A pneumatic toggle clamp needs its main housing, 15,000 a year, to contain air at up to 8 bar and carry one side of the toggle. From the arm shaft's axis and the plane where a cover closes the housing, an oval piston of 31.4 x 45.5 x 13 mm runs 60.9 mm on a line 28 mm behind the shaft, starting at an end cap 177.5 mm away; an 18.05 mm rod gland fills the wall from 102.5 to 96.5 mm, a 28 x 10 mm bearing lies 6.2 to 16.2 mm deep and takes 9.8 kN, and a 24 mm steel roller, 5.6 to 14.4 mm deep, presses rearward with 9.5 kN. The broad mounting faces lie 20 mm either side of the closing plane, with M6 threads and 6 H7 holes on 25 x 35 mm, centred 48.5 mm toward the cap and 29 mm behind the shaft; opening air arrives by G1/8.

Bore, bearing seat and roller track must stay in line, so I make cylinder and half housing in one piece. It is a 7075-T6 drop forging, milled all over, with a hard-anodised bore; a die casting could leak through its pores.

The bore is 32 x 46.1 mm and 75 mm deep. Between faces 40 mm apart that leaves 4 mm walls on the broad sides. Its mouth is stepped for a seal, with a 30° lead-in so that the piston's seal isn't cut.

The bearing is pressed in from the closing plane against a 0.8 mm lip. Under 9.5 kN the roller would dent aluminium, at about 1,380 MPa, so behind the track I cut a seat 6 mm deep for a hardened plate.

The opening port ends level with the axis of an 8 mm duct, which is drilled through the cylinder's mouth into its roof. This needs no cross hole to plug.

The part in FreeCAD (millimetres):

```python
"""Body. The cylinder and the near shell in one piece."""

import math
import FreeCAD as App
import Part
from FreeCAD import Vector

M4 = (4, 0.7)
M5 = (5, 0.8)
M6 = (6, 1)
G18 = (9.73, 0.907)  # G1/8, ISO 228
LEAD_IN = 0.3
SEAL_LEAD, SEAL_ANGLE = 0.6, 30  # a side, at every mouth that a seal enters
SEAL_LEAD_L = SEAL_LEAD / math.tan(math.radians(SEAL_ANGLE))
RUN_OUT = 2.5  # pitches drilled beyond a blind thread
PRESS = 0.02
CRANK_X, CRANK_Y, TOGGLE_SPAN = 20, 2, 30  # the crank pin's place when shut; fully open, link and crank stay 26 degrees out of line
ROD_Y = CRANK_Y - TOGGLE_SPAN  # at dead centre the link lies square to the rod
PIN_D = 12
FORK_PIN_D = PIN_D - 0.01
CRANK_PIN_D = PIN_D - 0.02
TOGGLE_PLAY = (PIN_D - FORK_PIN_D) + (PIN_D - CRANK_PIN_D) / 2  # needles and both eyes of the link; the rollers lie on their plates
STOP_PRELOAD = 0.025  # about 1.7 kN in the link at dead centre, and 1 kN at home
LINK = TOGGLE_SPAN + TOGGLE_PLAY + STOP_PRELOAD  # so that the arm stands square on the closed stops
OPENING = 135

X, Y, Z = Vector(1, 0, 0), Vector(0, 1, 0), Vector(0, 0, 1)


def fork_x(opened):
    """Place of the fork pin along the rod when the arm is so many degrees open."""
    eye = App.Rotation(Z, -opened).multVec(Vector(CRANK_X, CRANK_Y, 0))
    return eye.x - math.sqrt(LINK**2 - (eye.y - ROD_Y) ** 2)


FORK_OPEN = fork_x(OPENING)
BOTTOM, BLOCK_X, WAIST_X, HEAD_X, CHIN_X, TOP = -190, -96.5, -63, -24.5, -23, 46
REAR, WAIST_REAR, WAIST_FRONT, BLOCK_FRONT, FRONT = -63, -59, 0, 3.5, 18
BODY_T, HEAD_T = 40, 34
BROW_R, NAPE_R, CHIN_R = 15, 25, 20
PAD_X, SWING_R = -25, 27  # the mounting pads stand clear of the open arm and of its hub
CYLINDER_W, CYLINDER_CHAMFER, CHAMFER_END_X, CHAMFER_END_R = 55, 2.5, -103, 5.5
CAP_T = 12.5
MOUTH_X = BOTTOM + CAP_T
MOUNT_DEPTH, MOUNT_DOWEL, MOUNT_DOWEL_DEPTH = 10, 6, 8
SIDE_X, SIDE_Y, SIDE_PITCH_X, SIDE_PITCH_Y = -48.5, -29, 25, 35
KEYWAY_W, KEYWAY_DEPTH = 8, 3
EDGE_X, EDGE_PITCH = -42, 25  # front and rear
SIDE_THREADS = [(SIDE_X + s * SIDE_PITCH_X / 2, SIDE_Y - s * SIDE_PITCH_Y / 2) for s in (1, -1)]
SIDE_DOWELS = [(SIDE_X + s * SIDE_PITCH_X / 2, SIDE_Y + s * SIDE_PITCH_Y / 2) for s in (1, -1)]
EDGE_THREADS = [EDGE_X + s * EDGE_PITCH / 2 for s in (1, -1)]
EDGE_Z = EDGE_PITCH / 2
DOWELS, DOWEL_D, KNOCK_OUT_D = [(29, -51), (-82, -1.5)], 5, 4.5
DOWEL_DEPTH = 10
SHELL_SCREWS = [(39, 4), (37, -42), (1, -52), (-90.5, -2.5)]
SHELL_THREAD = 10
FORK_T = 11
NEEDLE_PLAY = 0.1
ROLLER_D = 24
ROLLER_W = 8.8
ROLLER_Z = FORK_T / 2 + NEEDLE_PLAY
CRANK_W = 20
CRANK_BACK, CRANK_FLANK = CRANK_Y - CRANK_W / 2, CRANK_Y + CRANK_W / 2
STOP_Z = 4.6
POCKET_DEPTH, POCKET_R, POCKET_CORNER_R, HUB_ROOM_D, CEILING = 6.5, 3.2, 6, 29, 33
POCKET_FRONT, POCKET_OPEN = CRANK_FLANK + 0.6, 3.5 - CRANK_BACK  # room beside the crank, shut and open
STOP_ROOM_W, STOP_ROOM_DEPTH = 8, 8
TRACK_REAR, TRACK_FRONT, TRACK_DEPTH = ROD_Y - ROLLER_D / 2, ROD_Y + ROLLER_D / 2 + 0.1, ROLLER_Z + ROLLER_W + 0.2
TRACK_LEAD_X, TRACK_LEAD_OFF = (-24, 28), 1  # chamfer that leads the roller in
LANE_R = 11.8
SLOT_X, SLOT_END, SLOT_DEPTH, SLOT_LEAD = -94, -5.5, 6, 1  # for the sensor cartridge; the chamfer clears its rail's root
BEARING_D = 28
BEARING_SEAT = BEARING_D - 0.04
LIP_Z, LIP_D = HEAD_T / 2 - 0.8, 22.6  # the shoulder that the cup is pressed against
SUPPORT_X = 17
SUPPORT_L = 20
SUPPORT_T = 6
SUPPORT_PLAY = 0.2
SUPPORT_SCREW_Z = 4
SUPPORT_SCREW_SEAT = -57
SUPPORT_CLEAR = 3.4
SUPPORT_COUNTERBORE = 6
RELEASE_D = 6
RELEASE_HEAD_D = 9
NICHE_D, NICHE_H = 10, 2.3  # a round seat for the release pin's foot; the fork's cheeks land on the ceiling beside it
NICHE_X = CEILING + NICHE_H - math.sqrt(NICHE_D**2 - RELEASE_HEAD_D**2) / 2
RATED_D, BORE_T, BORE_DEPTH = 40, 32, 75
BORE_W = BORE_T + round(math.pi * (RATED_D**2 - BORE_T**2) / 4 / BORE_T, 1)
ROOF_X = MOUTH_X + BORE_DEPTH
MOUTH_STEP = 2.1
MOUTH_STEP_DEPTH = 1.15
CAP_SCREW_PITCH = (45, 30)
CAP_THREAD = 9.5
CAP_SCREWS = [(a * CAP_SCREW_PITCH[0] / 2, b * CAP_SCREW_PITCH[1] / 2) for a, b in ((1, 1), (-1, 1), (-1, -1), (1, -1))]
PORT, PORT_THREAD, PORT_CORE, PORT_SPOT_D, PORT_SPOT_DEPTH = (-71.5, -5), 8, 8.8, 14.5, 0.5
DUCT_AT, DUCT_END = (-10.8, 5.5), -71  # from the cylinder's roof to the port
DUCT_D = 8  # the thinnest drill that reaches through the bore
PORT_DEPTH = BODY_T / 2 - PORT_SPOT_DEPTH - DUCT_AT[1]  # the port ends level with the duct's axis
GLAND_D = 18
CARTRIDGE_X = -78.5
HOLD_AT = (-1.5, 10.5)
HOLD_THREAD = 9.5
FLANGE_SCREW_AT = (-13, 12)
FLANGE_THREAD = 10


def rounded(corners):
    """A flat face from its corners, each with x, y and radius."""
    points = [Vector(x, y, 0) for x, y, _ in corners]
    path, arcs = [], []
    for i, (_, _, radius) in enumerate(corners):
        corner = points[i]
        if not radius:
            path.append((corner, corner))
            continue
        a = (points[i - 1] - corner).normalize()
        b = (points[(i + 1) % len(points)] - corner).normalize()
        angle = a.getAngle(b) / 2
        reach = radius / math.tan(angle)
        start, end = corner + a * reach, corner + b * reach
        middle = corner + (a + b).normalize() * (radius / math.sin(angle) - radius)
        path.append((start, end))
        arcs.append((i, Part.Arc(start, middle, end).toShape()))
    arcs = dict(arcs)
    edges = []
    for i, (start, end) in enumerate(path):
        if i in arcs:
            edges.append(arcs[i])
        edges.append(Part.LineSegment(end, path[(i + 1) % len(path)][0]).toShape())
    return Part.Face(Part.Wire(edges))


def box_sketch(xs, ys, radius=0):
    return rounded([(xs[0], ys[0], radius), (xs[1], ys[0], radius), (xs[1], ys[1], radius), (xs[0], ys[1], radius)])


def disc(radius):
    return Part.Face(Part.Wire(Part.Circle(Vector(0, 0, 0), Z, radius).toShape()))


def slot(centre, along, up, radius):
    """A slot's outline; along reaches from its centre to the centre of one end."""
    a, b = centre + along, centre - along
    side, out = up * radius, Vector(along).normalize() * radius
    return Part.Wire([
        Part.LineSegment(b + side, a + side).toShape(),
        Part.Arc(a + side, a + out, a - side).toShape(),
        Part.LineSegment(a - side, b - side).toShape(),
        Part.Arc(b - side, b - out, b + side).toShape(),
    ])


def oval(x, grow=0):
    """The cylinder's bore, so much larger all round."""
    return slot(Vector(x, ROD_Y, 0), Y * ((BORE_W - BORE_T) / 2), Z, BORE_T / 2 + grow)


def drilled(at, way, d, depth):
    return Part.makeCylinder(d / 2, depth, Vector(*at), way)


def led_in(at, way, d, depth):
    return [drilled(at, way, d, depth), Part.makeCone(d / 2 + LEAD_IN, d / 2, LEAD_IN, Vector(*at), way)]


def seal_led_in(at, way, d, depth):
    return [drilled(at, way, d, depth), Part.makeCone(d / 2 + SEAL_LEAD, d / 2, SEAL_LEAD_L, Vector(*at), way)]


def tapped(at, way, thread, depth):
    d, pitch = thread
    return led_in(at, way, d, depth) + [drilled(at, way, d - pitch, depth + RUN_OUT * pitch)]


def air_port(at, way, thread, depth):
    return led_in(at, way, G18[0], thread) + [drilled(at, way, PORT_CORE, depth)]


def shell_outline(start, height):
    up = Z * height
    head = rounded([(HEAD_X, REAR, 0), (TOP, REAR, NAPE_R), (TOP, FRONT, BROW_R), (HEAD_X, FRONT, CHIN_R)]).extrude(up)
    head = head.cut(box_sketch((HEAD_X, CHIN_X), (WAIST_FRONT, FRONT)).extrude(up))
    waist = box_sketch((WAIST_X, CHIN_X), (WAIST_REAR, WAIST_FRONT)).extrude(up)
    block = box_sketch((start, WAIST_X), (REAR, BLOCK_FRONT)).extrude(up)
    return head.multiFuse([waist, block]).removeSplitter()


def head_relief():
    """What is lowered for the legs of the arm."""
    return [box_sketch((PAD_X, TOP + SWING_R), (REAR - SWING_R, FRONT + SWING_R)), disc(SWING_R)]


def toggle_pocket():
    """Room for the crank's whole swing, and for the fork's head."""
    a = math.radians(OPENING)
    shoulder = (-POCKET_OPEN * math.sin(a), -POCKET_OPEN * math.cos(a))
    meets = shoulder[0] + (shoulder[1] - ROD_Y) / math.tan(a)
    swing = rounded([
        (meets, TRACK_REAR, POCKET_R),
        (CEILING, TRACK_REAR, POCKET_R),
        (CEILING, POCKET_FRONT, POCKET_CORNER_R),
        (0, POCKET_FRONT, 0),
        (*shoulder, 0),
        (meets, ROD_Y, POCKET_R),
    ])
    return [swing, disc(HUB_ROOM_D / 2)]


def rod_lane(start):
    """Where rod and collar run, however they are turned."""
    return [box_sketch((start, FORK_OPEN), (ROD_Y - LANE_R, ROD_Y + LANE_R), POCKET_R)]


def roller_track():
    """The roller's groove, with the seat of the support plate behind it."""
    seat = (SUPPORT_X - (SUPPORT_L + SUPPORT_PLAY) / 2, SUPPORT_X + (SUPPORT_L + SUPPORT_PLAY) / 2)
    start, back = FORK_OPEN - ROLLER_D / 2 - 1, TRACK_REAR - SUPPORT_T
    return [
        box_sketch((start, CEILING), (TRACK_REAR, TRACK_FRONT), POCKET_R),
        rounded([(seat[0], back, POCKET_R), (seat[1], back, POCKET_R), (seat[1], ROD_Y, 0), (seat[0], ROD_Y, 0)]),
    ]


def cartridge_slot():
    """Open to the rear; its upper end runs on under the head's lip."""
    return [
        box_sketch((SLOT_X, SLOT_END), (WAIST_REAR, ROD_Y), POCKET_R),
        box_sketch((SLOT_X, HEAD_X), (REAR - SLOT_DEPTH, ROD_Y), POCKET_R),
    ]


def stop_room():
    """Where the closed stop's thread runs out."""
    half = M6[0] / 2 + POCKET_R
    return [box_sketch((CRANK_X - half, CRANK_X + half), (POCKET_FRONT - STOP_ROOM_W, POCKET_FRONT), POCKET_R)]


def rooms(lane_start):
    """The pockets of a shell, with their depths."""
    return {"toggle's pocket": (toggle_pocket(), POCKET_DEPTH), "rod's lane": (rod_lane(lane_start), LANE_R),
            "cartridge's slot": (cartridge_slot(), SLOT_DEPTH), "roller's track": (roller_track(), TRACK_DEPTH)}


CHAMFER_ENDS = [(CHAMFER_END_X, ROD_Y + s * (CYLINDER_W / 2 + CHAMFER_END_R - CYLINDER_CHAMFER)) for s in (1, -1)]
DOWEL_MOUTHS = [(x, y, (HEAD_T if x > HEAD_X else BODY_T) / 2) for x, y in DOWELS]
SLOT_LEAD_X = (SLOT_X + 2.5 * SLOT_LEAD, WAIST_X + 2 * SLOT_LEAD)


def shell(start, lane_start):
    """What both halves of the housing share, above the parting plane."""
    face = BODY_T / 2
    p = shell_outline(start, face)
    p = p.cut([room.translated(Z * (HEAD_T / 2)).extrude(Z * face) for room in head_relief()])
    # side mounting
    tools = [Part.makeBox(KEYWAY_W, FRONT - REAR, KEYWAY_DEPTH,
                          Vector(SIDE_X - KEYWAY_W / 2, SIDE_Y - (FRONT - REAR) / 2, face - KEYWAY_DEPTH))]
    for at in SIDE_THREADS:
        tools += tapped((*at, face), -Z, M6, MOUNT_DEPTH)
    for at in SIDE_DOWELS:
        tools += led_in((*at, face), -Z, MOUNT_DOWEL, MOUNT_DOWEL_DEPTH)
    p = p.cut(tools)
    # front and rear mounting
    tools = []
    for y, way in ((WAIST_FRONT, -Y), (WAIST_REAR, Y)):
        for x in EDGE_THREADS:
            tools += tapped((x, y, EDGE_Z), way, M6, MOUNT_DEPTH)
        tools += led_in((EDGE_X, y, EDGE_Z), way, MOUNT_DOWEL, MOUNT_DOWEL_DEPTH)
    p = p.cut(tools)
    # rooms of the toggle
    for room, depth in (*rooms(lane_start).values(), (stop_room(), STOP_ROOM_DEPTH)):
        p = p.cut([part.extrude(Z * depth) for part in room])
    p = p.removeSplitter()
    centre = Vector(sum(TRACK_LEAD_X) / 2, TRACK_FRONT - TRACK_LEAD_OFF, POCKET_DEPTH)
    along = X * ((TRACK_LEAD_X[1] - TRACK_LEAD_X[0]) / 2)
    p = p.cut(Part.makeLoft([slot(centre, along, Y, TRACK_LEAD_OFF + LEAD_IN),
                             slot(centre + Z * TRACK_LEAD_OFF, along, Y, LEAD_IN)], True, True))
    centre = Vector(sum(SLOT_LEAD_X) / 2, REAR, SLOT_DEPTH - SLOT_LEAD)
    along = X * ((SLOT_LEAD_X[1] - SLOT_LEAD_X[0]) / 2)
    p = p.cut(Part.makeLoft([slot(centre, along, Z, 2 * SLOT_LEAD),
                             slot(centre + Y * (1.5 * SLOT_LEAD), along, Z, 0.5 * SLOT_LEAD)], True, True))
    # the bearing's seat ends on a lip
    p = p.cut([drilled((0, 0, -1), Z, LIP_D, face + 2)] + led_in((0, 0, POCKET_DEPTH), Z, BEARING_SEAT, LIP_Z - POCKET_DEPTH))
    p = p.cut(led_in((CRANK_X, FRONT, STOP_Z), -Y, M6[0], FRONT - POCKET_FRONT + 1))
    p = p.cut(drilled((TOP, ROD_Y, 0), -X, RELEASE_D, TOP - CEILING))
    p = p.cut(Part.makeSphere(NICHE_D / 2, Vector(NICHE_X, ROD_Y, 0), -X))
    at = (SUPPORT_X, REAR, SUPPORT_SCREW_Z)
    p = p.cut([drilled(at, Y, SUPPORT_COUNTERBORE, SUPPORT_SCREW_SEAT - REAR), drilled(at, Y, SUPPORT_CLEAR, TRACK_REAR - REAR)])
    return p.removeSplitter()


half = shell(BLOCK_X, BLOCK_X)
corner_y = ROD_Y - CYLINDER_W / 2
cylinder = Part.makeBox(CHAMFER_END_X - MOUTH_X, CYLINDER_W, BODY_T, Vector(MOUTH_X, corner_y, -BODY_T / 2))
cylinder = cylinder.makeChamfer(CYLINDER_CHAMFER, [e for e in cylinder.Edges if e.BoundBox.XLength > 1])
neck = Part.makeBox(BLOCK_X - CHAMFER_END_X, CYLINDER_W, BODY_T, Vector(CHAMFER_END_X, corner_y, -BODY_T / 2))
neck = neck.cut([Part.makeCone(CHAMFER_END_R, 0, CHAMFER_END_R, Vector(*at, s * BODY_T / 2), Z * -s)
                 for s in (1, -1) for at in CHAMFER_ENDS])
p = half.multiFuse([cylinder, neck]).removeSplitter()
p = p.cut(Part.Face(oval(MOUTH_X)).extrude(X * BORE_DEPTH))
p = p.cut(Part.Face(oval(MOUTH_X, MOUTH_STEP)).extrude(X * MOUTH_STEP_DEPTH))
p = p.cut(Part.makeLoft([oval(MOUTH_X + MOUTH_STEP_DEPTH, SEAL_LEAD), oval(MOUTH_X + MOUTH_STEP_DEPTH + SEAL_LEAD_L)], True, True))
p = p.cut(seal_led_in((ROOF_X, ROD_Y, 0), X, GLAND_D, BLOCK_X - ROOF_X + 1))
for y, z in CAP_SCREWS:
    p = p.cut(tapped((MOUTH_X, ROD_Y + y, z), X, M4, CAP_THREAD))
# port of the rod side
p = p.cut(drilled((ROOF_X, *DUCT_AT), X, DUCT_D, DUCT_END - ROOF_X))
p = p.cut(drilled((*PORT, BODY_T / 2), -Z, PORT_SPOT_D, PORT_SPOT_DEPTH))
p = p.cut(air_port((*PORT, BODY_T / 2 - PORT_SPOT_DEPTH), -Z, PORT_THREAD, PORT_DEPTH))
for at in DOWELS:
    p = p.cut(led_in((*at, 0), Z, DOWEL_D - PRESS, DOWEL_DEPTH) + [drilled((*at, 0), Z, DOWEL_D - 0.2, DOWEL_DEPTH + 0.5)])
for at in DOWEL_MOUTHS:
    p = p.cut(led_in(at, -Z, KNOCK_OUT_D, BODY_T / 2))
for at in SHELL_SCREWS:
    p = p.cut(tapped((*at, 0), Z, M5, SHELL_THREAD))
p = p.cut(tapped((CARTRIDGE_X + HOLD_AT[0], REAR, HOLD_AT[1]), Y, M5, HOLD_THREAD))
p = p.cut(tapped((CARTRIDGE_X + FLANGE_SCREW_AT[0], REAR, FLANGE_SCREW_AT[1]), Y, M4, FLANGE_THREAD))

result = p.removeSplitter()
Part.show(result)
```
